- Raises a table by turning in a fixed bronze Tr24x3 nut, wound by hand through a chain.
- Datum: lower face of the thrust bearing that it lifts; sizes run along its axis.
- Above the datum: bearing, 12 mm bore, 0 to 9 mm. Plain bush, 12 mm bore, 10 to 18 mm. Sprocket, 12 mm bore, 20.8 to 33.8 mm, with a 4 mm cross hole at 25.8 mm.
- Nut: 46 mm long. Its top moves from 5 mm below the datum (lowest table) to 225 mm below (highest).
- Lower stop: a shoulder meets the nut's top. Upper stop: a washer, fixed to the screw's end by a central M8 screw, meets the nut's underside.
- Loads: 860 N thrust; 10.5 Nm at the stops.
- It must hold its height unaided. Greased, indoors.
- One per table, 300 a year.

The thread is given, and its lead angle of 2.4° is well below the friction angle of about 7° on greased bronze, so the screw cannot run back. C45 steel is harder than the nut and turns cleanly. The screw is turned from 28 mm bar, its thread cut, and then phosphated.

The 28 mm collar is 5 mm thick: its top carries the bearing and its underside is the lower stop. From there to the end is 266 mm, the 220 mm of travel plus the nut's 46 mm. Of this, 260 mm is threaded and 6 mm is a 19.5 mm neck where the threading tool runs out.

The 11.98 mm journal ends flush with the sprocket, 33.8 mm up, and has the 4 mm cross hole. At the stops the section there sees 10,500/(π x 11.98³/16 - 4 x 11.98²/6) = 43 MPa. An M8 thread, 16 mm deep, takes the washer's screw.

CAD program (CadQuery, mm):

```python
"""Lead screw, upright, with its lower end at z = 0; the brief's datum is the collar's top, at z = SCREW_L = 271.

Names that end in _Z are heights above the floor, with the table at HEIGHT.
"""

from math import radians, tan
import cadquery as cq

LOWEST, HIGHEST, HEIGHT = 730, 950, 875
CORE = {4: 3.3, 5: 4.2, 6: 5, 8: 6.8}  # tap drills
EDGE = 0.5
TOP_T = 22
BEAM_H = 36
FLANGE_T = 11
REGISTER_DEPTH = 2
SCREW_D = 24
LEAD = 3
FLANK = 15
SCREW_CORE = 20.5
GROOVE_TIP = 1.05
BEARING_BORE = 12
BEARING_H = 9
COLLAR_D, COLLAR_T, RUN_OUT, THREAD_CHAMFER, END_PLAY, LIFT_WASHER_T = 28, 5, 6, 2.25, 0.3, 2.5
STOP_TAP = 16
STOP_DRILL = 20
NUT_L = 46
TOOTH_W = 2.8
SMALL_L = 13
PIN_D = 4
PIN_H = 8
FALL, RISE = HEIGHT - LOWEST, HIGHEST - HEIGHT
UNDER_Z = HEIGHT - TOP_T
BEAM_Z = UNDER_Z - BEAM_H
FLANGE_Z = BEAM_Z - FLANGE_T
BEARING_Z = FLANGE_Z + REGISTER_DEPTH - BEARING_H
TEETH_Z = BEAM_Z + LIFT_WASHER_T + END_PLAY + SMALL_L - TOOTH_W  # underside of the sprocket's teeth; its hub points down
NUT_Z = BEARING_Z - COLLAR_T - FALL - NUT_L  # the screw's collar meets the nut at the lowest height
TIP_Z = NUT_Z - RISE  # the stop washer meets the nut at the greatest height
SCREW_L = BEARING_Z - TIP_Z
SCREW_TOP = TEETH_Z + TOOTH_W - BEARING_Z
THREAD_L = SCREW_L - COLLAR_T - RUN_OUT
JOURNAL_D = BEARING_BORE - 0.02


def turned(*corners):
    """Revolves a half section, given as (diameter, z), about Z."""
    return cq.Workplane("XZ").polyline([(d / 2, z) for d, z in corners]).close().revolve(360, (0, 0, 0), (0, 1, 0))


def groove(root, mouth, z):
    """One turn of a trapezoidal thread's groove from z up, between the diameters of its root and its mouth."""
    half = GROOVE_TIP / 2 + abs(mouth - root) / 2 * tan(radians(FLANK))
    helix = cq.Wire.makeHelix(LEAD, LEAD, root / 2, cq.Vector(0, 0, z))
    return (
        cq.Workplane("XZ")
        .polyline([(root / 2, z - GROOVE_TIP / 2), (mouth / 2, z - half), (mouth / 2, z + half), (root / 2, z + GROOVE_TIP / 2)])
        .close()
        .sweep(helix, isFrenet=True)
    )


turn = groove(SCREW_CORE, SCREW_D + 1, -LEAD).val()
thread = cq.Workplane().newObject([turn.moved(cq.Location((0, 0, z))) for z in range(0, THREAD_L + LEAD + 1, LEAD)])

screw = turned((0, 0), (SCREW_CORE - 1, 0), (SCREW_D, THREAD_CHAMFER), (SCREW_D, THREAD_L - THREAD_CHAMFER), (SCREW_CORE - 1, THREAD_L),
               (SCREW_CORE - 1, THREAD_L + RUN_OUT), (COLLAR_D, THREAD_L + RUN_OUT), (COLLAR_D, SCREW_L), (0, SCREW_L))
screw = screw.union(cq.Workplane(origin=(0, 0, SCREW_L)).circle(JOURNAL_D / 2).extrude(SCREW_TOP))
screw = screw.faces(">Z").edges().chamfer(EDGE)
screw = screw.cut(cq.Workplane("XZ", origin=(0, 0, SCREW_L + SCREW_TOP - PIN_H)).circle(PIN_D / 2).extrude(JOURNAL_D, both=True))
screw = screw.cut(cq.Workplane().circle(8 / 2).extrude(STOP_TAP))  # M8
screw = screw.cut(cq.Workplane().circle(CORE[8] / 2).extrude(STOP_DRILL))
screw = screw.cut(thread)

result = screw
```
